The drain tube under a chiller's bath ends plain, and a soft hose has to stay on it for years. Design the short end piece that gives the hose its grip; we use 2,000 a year.

Zero is the tube's end face, and distances run forward along its axis. The tube is stainless steel, 10 mm outside and 8 mm inside. The silicone hose is 10 mm in the bore and 15 mm outside. It also covers the last 3 mm of the tube, so nothing may stand out at the joint. An ear clamp 7 mm wide sits round the hose with its middle 2 mm forward of zero.

The next part inside the hose, the valve's tail, starts 42 mm forward. The liquid is water, ethanol or a mix of the two at -20 to 80 °C, with no more than 0.02 bar of head, and the bath must drain freely through the piece.

A barb has to be thicker than the tube, so it can't be cut from the tube itself. I turn it as a separate ring from 304 stainless steel and butt-weld it on.

Its first 8 mm repeat the tube, 10 mm outside and 8 mm inside. The bore runs through without a step, and with the weld dressed flush the hose lies flat across the joint. The clamp reaches 5.5 mm forward and so presses on this plain part.

At 8 mm the diameter steps up to 11.6 mm, 2.5 mm beyond the clamp. If the hose creeps, the clamp comes up against that step. The crest stretches the hose by 11.6 / 10, or 16%.

From there the outside tapers over 4 mm to 9.6 mm, a little less than the hose's bore, so the hose starts easily. The tip still has 0.8 mm of wall. The whole piece is 12 mm long.

The part in OpenSCAD (millimetres):

```openscad
// Elbow nipple.

$fn = 96;

DRAIN_ELBOW_D = 10;
DRAIN_ELBOW_WALL = 1;
NIPPLE = [[0, 0], [0, 8], [1.6, 8], [-0.4, 12]];  // hose nipple on a tube's end: what it adds to the tube's diameter

// A piece turned to its outline, given as [diameter, z] points.
module turned(outline) {
    rotate_extrude()
        polygon([for (p = outline) [p[0] / 2, p[1]]]);
}

module nipple(d, wall) {
    bore = d - 2 * wall;
    turned([
        [bore, 0],
        for (p = NIPPLE) [d + p[0], p[1]],
        [bore, NIPPLE[len(NIPPLE) - 1][1]]
    ]);
}

nipple(DRAIN_ELBOW_D, DRAIN_ELBOW_WALL);
```
